Design the piece that mounts a small electric gripper on a robot's tool face.
- Robot side: ISO 9409-1-50-4-M6. That means four M6 threads on a 50 mm circle at 45°, 135°, 225° and 315°, usable for 8 mm; a 31.5 mm recess, 6.2 mm deep; and a 6 mm pin hole on the same circle at 0°. The rim is 63 mm across.
- Gripper side: a flat foot, 50 x 24 mm, centred, its long side along 0°. Two M4 threads, 8 mm deep, lie on that line, 9 mm either side of the centre.
- The gripper must come off the robot without being taken off this piece.
- Load: at worst 5 kg, 100 mm out from the tool face.
- One for each robot, 4,000 a year.

The gripper's threads face the robot, so its screws have to go in from behind, before the adapter meets the tool face. The M6 screws go in from the front and must stay reachable beside the gripper. Their 11 mm counterbores clear its 24 mm wide foot by 0.2 mm.

Both sets of heads are sunk, which sets the thickness: 11 mm, with 4.5 mm left under each M6 head. An M6x12 then has 7.5 mm of thread. A pilot 31.4 mm across and 3 mm high centres the disc in the recess, and a pressed-in 6 mm pin sets its angle.

The 5 kg hang 89 mm out from the gripper's foot and tilt it with 4.4 N m; across its 12 mm half width that pulls each M4 with about 180 N. The disc is round, so it is turned from 6061-T6 bar, drilled from both sides, reamed for the pin and anodised.

The M6 counterbores leave a wall of 1 mm at the rim. A 1 mm chamfer on the disc's front edge would take all of it at the face, and the wall would end in a sharp edge at four places. The chamfer is therefore 0.4 mm, which leaves 0.6 mm of face.

CAD program (CadQuery, mm):

```python
"""Gripper adapter."""

import cadquery as cq

WIDE_PLAY = 0.05  # on the pilot's radius; wide, because a dowel sits beside the pilot
PRESS = 0.01
EDGE = 0.4  # chamfer on both edges of the rim; small, because the M6 counterbores leave 1 mm of wall there
METRIC = {  # clearance hole and counterbore
    4: {"clear": 4.5, "bore": 7.5},
    6: {"clear": 6.6, "bore": 11},
}


class TOOL_FACE:  # ISO 9409-1-50-4-M6
    rim_r = 31.5
    recess_r = 15.75
    circle_r = 25
    screw = 6
    angles = (45, 135, 225, 315)
    pin = 6


class DISC:
    h = 11
    pilot = 3
    head_room = 6.5
    pin_length = 10
    foot = (-9, 9)
    foot_room = 4.5


def blind(d, depth):
    """A drilled hole from z = 0 up, ending in the drill's point."""
    return (
        cq.Workplane("XZ")
        .polyline([(0, -1), (d / 2, -1), (d / 2, depth), (0, depth + 0.3 * d)])
        .close()
        .revolve(360, (0, 0, 0), (0, 1, 0))
    )


def disc_section():
    pilot_r = TOOL_FACE.recess_r - WIDE_PLAY
    rim_r = TOOL_FACE.rim_r
    return [
        (0, -DISC.pilot),
        (pilot_r - 0.5, -DISC.pilot),
        (pilot_r, -DISC.pilot + 0.5),
        (pilot_r, 0),
        (rim_r - EDGE, 0),
        (rim_r, EDGE),
        (rim_r, DISC.h - EDGE),
        (rim_r - EDGE, DISC.h),
        (0, DISC.h),
    ]


f = TOOL_FACE
disc = (
    cq.Workplane("XZ")
    .polyline(disc_section())
    .close()
    .revolve(360, (0, 0, 0), (0, 1, 0))
    .faces(">Z")
    .workplane(origin=(0, 0, 0))
    .polarArray(f.circle_r, f.angles[0], 360, len(f.angles))
    .cboreHole(METRIC[f.screw]["clear"], METRIC[f.screw]["bore"], DISC.head_room)
    .faces("<Z")
    .workplane(origin=(0, 0, 0))
    .pushPoints([(x, 0) for x in DISC.foot])
    .cboreHole(METRIC[4]["clear"], METRIC[4]["bore"], DISC.foot_room)
    .cut(blind(f.pin - 2 * PRESS, DISC.pin_length / 2 + 1.6).translate((f.circle_r, 0, 0)))
)

result = disc
```
